A robot's wrist has a pair of mitre gears that drive its last axis. I want the driven gear's shaft and bearings in a carrier that is assembled on the bench and goes into the wrist as one unit.

Distances run along that shaft from the point where the two gear axes meet. The aluminium wrist body has a 30 mm bore from 22 to 41. At 41 is a face inside a 60 mm recess, with four M4 threads on a 39 circle, at 45°.

The shaft runs in two 10 × 22 × 6 bearings, at 25 to 31 and 36.5 to 42.5. Beyond them sits a wave generator: its 18 mm hub starts at 43.5, and the reducer's toothed rings at 48.5. Twelve M3 cap screws on a 54 circle hold the outer ring, and their heads reach back to 45.5.

Tooth force is about 115 N at 10.5, at up to 5000 rpm. The wrist reaches 70 °C. Quantity is 1,000 a year.

The gear overhangs its bearings. With bearing centres at 28 and 39.5, the front one takes 115 × 29 / 11.5 = 290 N and the rear one about 175 N. Both are modest; what matters is that the seats stay tight and in line.

I turn the carrier from C45. Steel grows with the bearing rings, so 0.01 mm of interference still grips at 70 °C, in a wall only 4 mm thick.

The barrel is 29.99 mm, a close fit in the wrist's bore. Between the two seats the bore narrows to 19 mm, which gives each outer ring a shoulder.

A 52 mm flange, 3.5 mm thick, rests on the face at 41 and takes four M4 screws. Low button heads end at 46.7, 1.8 mm short of the reducer's rings. The flange itself ends at 44.5, 1 mm short of the outer ring's screw heads, which stand outside the button heads. The flange stands 1 mm past the start of the generator's hub, which turns freely inside the rear seat.

The part in FreeCAD (millimetres):

```python
"""Gear cartridge."""

import math
import FreeCAD as App
import Part
from FreeCAD import Vector


def polar(r, angle):
    return r * math.cos(math.radians(angle)), r * math.sin(math.radians(angle))


def ring(d, count, first=0):
    return [polar(d / 2, first + 360 * k / count) for k in range(count)]


CLEAR = 4.5  # M4 screws
PLAY = 0.01
PRESS = 0.01  # interference of a bearing ring on or in steel

SPLINE_WIDTH = 6.5
WAVE_HUB = 5
GEAR_BEARING = (10, 22, 6)
GEAR_ROOM = 30
GEAR_BACK = 25
CARTRIDGE_X = 41
TWIST_SPLINE_X = 55
SHIM = 1

TWIST_HUB_X = TWIST_SPLINE_X - SPLINE_WIDTH - WAVE_HUB
GEAR_BEARING_X, CARTRIDGE_END = (GEAR_BACK, TWIST_HUB_X - SHIM - GEAR_BEARING[2]), TWIST_HUB_X + 1

body = (GEAR_ROOM - PLAY) / 2
flange = 52 / 2
seat = (GEAR_BEARING[1] - PRESS) / 2
bore = 19 / 2
shoulder = GEAR_BACK + GEAR_BEARING[2]
edge = 0.3  # chamfer on every outer corner

# The corners (radius, z), up the outside and down the inside, with the chamfers
contour = [
    (body - edge, GEAR_BACK), (body, GEAR_BACK + edge),
    (body, CARTRIDGE_X),
    (flange - edge, CARTRIDGE_X), (flange, CARTRIDGE_X + edge),
    (flange, CARTRIDGE_END - edge), (flange - edge, CARTRIDGE_END),
    (seat + edge, CARTRIDGE_END), (seat, CARTRIDGE_END - edge),
    (seat, GEAR_BEARING_X[1]),
    (bore + edge, GEAR_BEARING_X[1]), (bore, GEAR_BEARING_X[1] - edge),
    (bore, shoulder + edge), (bore + edge, shoulder),
    (seat, shoulder),
    (seat, GEAR_BACK + edge), (seat + edge, GEAR_BACK),
]
points = [Vector(r, 0, z) for r, z in contour]
profile = Part.Face(Part.makePolygon(points + points[:1]))
cartridge = profile.revolve(Vector(0, 0, 0), Vector(0, 0, 1), 360)

# Screw holes through the flange
depth = CARTRIDGE_END - CARTRIDGE_X
holes = [Part.makeCylinder(CLEAR / 2, depth + 1, Vector(x, y, CARTRIDGE_X - 0.5))
         for x, y in ring(39, 4, 45)]

result = cartridge.cut(holes)
Part.show(result)
```
